- Lifts one corner of a small quadcopter, turning clockwise as seen from above.
- Datum: the rotor's axis, z = 0 at the hub's lower end.
- Shaft: 2.99 mm round, then a hexagon of 2.6 mm across flats over its last 4.5 mm, ending at z = 6.7. An M1.6 x 4 screw with a 3.2 mm head enters its end.
- Bearing below: face at z = -0.3; only its inner ring, 3.9 mm across, may ever be touched. What lies next to that ring is set 0.15 mm back.
- A cap 9.2 mm across pushes onto a plain 6.0 mm spigot, z = 12.2 to 15.0.
- Lift 0.52 N at 5,600 rpm, from about 5 mN·m.
- Room: the next rotor, equally large, is 164 mm away; a motor cover reaches z = 1.7 out to radius 17; a guard's rim reaches z = 4.7.
- Owners must tell it by touch from the anticlockwise propeller.
- Made 200,000 times a year.

Low power asks for a large disc. Two blades of 73 mm radius leave 18 mm between neighbouring discs. They are moulded in PP, which is light and bends in a knock.

The chord is widest, 18 mm, at 26 mm radius and falls to 10 mm at the tip. The blade angle drops from 24° to 9°, since the tips move faster. Each blade lifts 0.26 N. With that force at 50 mm radius, the section at 16 mm, 13.6 mm wide and thinning from 1.15 mm to 0.75 mm at its edges, has a modulus of about 2.1 mm³ and sees about 0.26 × 34 / 2.1 = 4 MPa.

The blades' middle line meets the hub 9.2 mm up, which keeps them above the motor cover and the rim. The hub's lower end narrows to 4.2 mm, so it can meet only the inner ring.

A 2.63 mm hexagon takes the torque. The screw clamps a 1.2 mm floor at the bottom of a 3.8 mm well, inside the spigot.

One pip under each blade, 1.8 mm across at 12 mm radius, marks the hand for a fingertip.

CAD program (build123d, mm):

```python
"""Propeller B."""

import functools
import math
from bisect import bisect
from build123d import *

PIP_D, PIP_H, PIP_R = 1.8, 0.4, 12  # the pips under the blades, which mark the hand
INNER_RING_D = 3.9
TUBE_TOP = 107
SHAFT_D = 2.99
SHAFT_TOP = 114
SHAFT_HEX = 2.6
SHAFT_HEX_L = 4.5
PROP_SCREW_D = 1.6
HUB_GAP = 0.3  # the rotor's end float: the propeller's screw never loads the bearings
PROP_Z, PROP_R = TUBE_TOP + HUB_GAP, 73
STEM_D, HUB_D, HUB_H, SPIGOT_D, SPIGOT_H, BLADE_H, HUB_FLOOR = 7, 9, 12.2, 6, 2.8, 9.2, 1.2
BLADE_ROWS = [(2.5, 6.8, 20, 2.3), (8, 9, 23, 1.7), (16, 13.6, 24, 1.15), (26, 18.2, 21, 0.95), (40, 16.6, 16, 0.85), (55, 13.6, 12, 0.8), (74, 10, 9, 0.78)]
CAMBER, TIP_CORNER = 0.04, 3.5


def blend(rows, x, start=None):
    """The row at x, on curves that pass through the given rows and never overshoot them. start, if given: the first size's slope at the first row; both ends then run out level."""
    k = min(max(bisect([r[0] for r in rows], x) - 1, 0), len(rows) - 2)
    step = rows[k + 1][0] - rows[k][0]
    t = (x - rows[k][0]) / step
    rate = lambda i, c: (rows[i + 1][c] - rows[i][c]) / (rows[i + 1][0] - rows[i][0])

    def slope(i, c):
        if i in (0, len(rows) - 1):
            return rate(max(i - 1, 0), c) if start is None else start * (i == 0 and c == 1)
        p, q = rate(i - 1, c), rate(i, c)
        return 2 * p * q / (p + q) if p * q > 0 else 0

    return [(1 + 2 * t) * (1 - t) ** 2 * rows[k][c] + t * (1 - t) ** 2 * step * slope(k, c) + t * t * (3 - 2 * t) * rows[k + 1][c] + t * t * (t - 1) * step * slope(k + 1, c)
            for c in range(1, len(rows[0]))]


def peg(tip, root, d, draft=0.6):
    """A round boss or core pin, d across at its tip, that widens toward its root."""
    way = Vector(root) - Vector(tip)
    if not draft:
        return Solid.make_cylinder(d / 2, way.length, Plane(tip, z_dir=way))
    return Solid.make_cone(d / 2, d / 2 + way.length * math.tan(math.radians(draft)), way.length, Plane(tip, z_dir=way))


def both(half):
    return -half, half


def hexagon(across, low, high):
    with BuildPart() as prism:
        with BuildSketch(Plane.XY.offset(low)):
            RegularPolygon(across / 2, 6, major_radius=False)
        extrude(amount=high - low)
    return prism.part


def blade_line(r):
    """A point at the fraction f of half the chord, and off the camber line by the fraction g of half the thickness."""
    chord, angle, thick = blend(BLADE_ROWS, r)
    slope = math.tan(math.radians(angle))
    return lambda f, g=0: Vector(r, f * chord / 2, BLADE_H + f * chord / 2 * slope + CAMBER * chord * (0.6 - f * f) + g * thick / 2)


BLADE_STATIONS = [BLADE_ROWS[0][0] + (BLADE_ROWS[-1][0] - BLADE_ROWS[0][0]) * k / 16 for k in range(17)]
CHORD_STATIONS = [k / 3 - 1 for k in range(7)]


def blade():
    """Its leading edge is toward +y."""
    wires = []
    for r in BLADE_STATIONS:
        at, thick = blade_line(r), blend(BLADE_ROWS, r)[2]
        full = lambda f: (0.75 + (thick - 0.75) * (1 - f * f) * (1 + 0.35 * f)) / thick
        top, bottom = ([at(f, g * full(f)) for f in CHORD_STATIONS] for g in (1, -1))
        noses = [Edge.make_three_point_arc(top[k], at(s) + Vector(0, s * 0.25, 0), bottom[k]) for k, s in ((0, -1), (-1, 1))]
        wires.append(Wire([Edge.make_spline(top, parameters=CHORD_STATIONS), noses[1], Edge.make_spline(bottom, parameters=CHORD_STATIONS), noses[0]]))
    with BuildPart() as shape:
        add(Solid.make_loft(wires))
        with BuildSketch() as corners:
            with Locations((PROP_R + 2, 0)):
                Rectangle(2 * TIP_CORNER + 5, 20)
            tip_half = blend(BLADE_ROWS, PROP_R - TIP_CORNER)[0] / 2 + 0.5
            with Locations((PROP_R - 10, 0)):
                RectangleRounded(20, 2 * tip_half, TIP_CORNER + 0.5, mode=Mode.SUBTRACT)
        extrude(amount=HUB_H + 3, mode=Mode.SUBTRACT)
    return shape.part


@functools.cache
def make_propeller_a():
    """Lifts when it turns anticlockwise, seen from above."""
    socket = SHAFT_TOP - PROP_Z
    with BuildPart() as prop:
        with BuildSketch(Plane.XZ):
            Polygon((0, 0), (INNER_RING_D / 2 + 0.15, 0), (STEM_D / 2 - 0.1, 0.5), (STEM_D / 2, 5.2), (HUB_D / 2 - 0.05, 6.4), (HUB_D / 2, BLADE_H), (HUB_D / 2 - 0.08, HUB_H),
                    (SPIGOT_D / 2, HUB_H), (SPIGOT_D / 2, HUB_H + SPIGOT_H - 0.3), (SPIGOT_D / 2 - 0.2, HUB_H + SPIGOT_H), (0, HUB_H + SPIGOT_H), align=None)
        revolve(axis=Axis.Z)
        with PolarLocations(0, 2):
            add(blade())
        add([hexagon(SHAFT_HEX + 0.03, socket - SHAFT_HEX_L, socket), peg((0, 0, socket - SHAFT_HEX_L + 0.2), (0, 0, 0), SHAFT_D + 0.07, draft=0.5),
             peg((0, 0, 0.35), (0, 0, 0), SHAFT_D + 0.05, draft=30), peg((0, 0, socket), (0, 0, HUB_H), PROP_SCREW_D + 0.2, draft=0),
             peg((0, 0, socket + HUB_FLOOR), (0, 0, HUB_H + SPIGOT_H), 3.8)], mode=Mode.SUBTRACT)
    return prop.part


@functools.cache
def make_propeller_b():
    """Lifts when it turns clockwise."""
    with BuildPart() as prop:
        add(mirror(make_propeller_a(), about=Plane.XZ, mode=Mode.PRIVATE))
        under = blade_line(PIP_R)(0, -1).Z
        add([peg((x, 0, under - PIP_H - 0.3), (x, 0, under + 0.6), PIP_D, draft=5) for x in both(PIP_R)])
    return prop.part


result = make_propeller_b()
```
